Four of these press a pump's inner stack of stages down onto its seat, so that it cannot rattle, and give way when the stack grows with heat. Each sits in a blind pocket in the underside of the iron head, 10 mm in diameter and 8 mm deep, and bears on a flat steel rim 3 mm below the pocket's mouth; that gap may vary by 0.6 mm either way. The head is lowered with the pockets facing down, so nothing may fall out; everything is in water at up to 90 °C, and the yearly need is 24,000.

From pocket roof to rim there are 8 + 3 = 11 mm. A rubber stud 13 mm high is therefore squeezed by 2 mm, and still by 1.4 mm when the gap is at its widest. A steel spring would need a seat and something to hold it in the pocket, whereas a rubber stud does both jobs itself. EPDM stands hot water.

The waist is 10.2 mm in diameter, 0.2 mm over the pocket, so the stud grips and stays put while the head is turned over and lowered. From there it tapers to 8 mm at both ends. The taper helps it in, and leaves the rubber somewhere to bulge, since rubber changes shape under load but hardly changes volume.

Both ends are alike, so it cannot be fitted the wrong way up. The mould parts at the waist, where the stud is widest, and both halves release freely.

The model, in build123d:

```python
"""Stack spring. A rubber stud, drawn at its free height; its middle grips the pocket in the head."""

from build123d import *

STACK_SPRING_D = 10
STACK_SPRING_H = 13


def outline(*corners, plane=Plane.XZ):
    """A closed outline through corners (u, v), or (u, v, radius) where it is rounded."""
    with BuildSketch(plane) as sketch:
        Polygon(*[corner[:2] for corner in corners], align=None)
        for u, v, *radius in corners:
            if radius:
                fillet(sketch.vertices().sort_by_distance((u, v, 0))[0], radius[0])
    return sketch.sketch


r = STACK_SPRING_D / 2
with BuildPart() as spring:
    revolve(outline((0, 0), (r - 1, 0), (r + 0.1, STACK_SPRING_H / 2 - 1.5), (r + 0.1, STACK_SPRING_H / 2 + 1.5), (r - 1, STACK_SPRING_H), (0, STACK_SPRING_H)), Axis.Z)

result = spring.part
```
